We need a foot for the end of each leg of a light floor stand, 90,000 a year. The leg is a powder-coated steel tube, 21 mm outside and open at the end, sloping 7° down to the floor. Normally the foot carries about 10 N, and 100 N if somebody steps on the stand's base. It must not mark or slide on a wooden stage, and must stay on when the stand is dragged.

One limit on room: folded for packing, the leg lies almost parallel to a 20 mm upright. Near the foot, the two centre lines are 28 mm apart, and the foot must not rub the upright's paint.

Grip without marks, and a hold on plain tube, both point to rubber. I use EPDM, compression moulded in one piece with a closed end.

The bore is 20.2 mm, so it stretches 0.8 mm over the 21 mm tube and holds along 31 mm without glue. The closed end is 7 mm thick and keeps the tube's sawn edge off the floor.

The outside is 33 mm, and the stretch over the tube swells it to about 33.5 mm. Folded, that leaves about 1.25 mm to the upright: 28 less 16.75 less 10. An outside of 35 mm would swell to about 35.5 mm and leave only about 0.25 mm, which moulding tolerance and the play of the folded leg can use up, so the foot could rub the paint. Since the leg slopes, the foot stands on its lower edge, so that edge has a 6 mm round instead of a corner that would tear. The side wall is 6.4 mm, close to the end's thickness, so the rubber cures evenly. Toward the mouth the foot tapers to 30 mm.

CAD program (CadQuery, mm):

```python
"""Foot. The closed end stands on z = 0."""

import cadquery as cq

LEG_D = 21
STRETCH = 0.8
FOOT_D, FOOT_MOUTH_D, FOOT_L, FOOT_BAND, FOOT_ROUND, FOOT_FLOOR = 33, 30, 38, 20, 6, 7

r, bore = FOOT_D / 2, (LEG_D - STRETCH) / 2
foot = (
    cq.Workplane("XZ")
    .polyline([(0, 0), (r, 0), (r, FOOT_BAND), (r - 0.8, FOOT_BAND + 1), (FOOT_MOUTH_D / 2, FOOT_L),
               (bore, FOOT_L), (bore, FOOT_FLOOR), (0, FOOT_FLOOR)])
    .close()
    .revolve(360, (0, 0, 0), (0, 1, 0))
)
foot = foot.faces("<Z").edges().fillet(FOOT_ROUND)
foot = foot.faces(">Z").edges(cq.selectors.RadiusNthSelector(-1)).fillet(1.5)
foot = foot.faces(">Z").edges(cq.selectors.RadiusNthSelector(0)).fillet(0.8)

result = foot
```
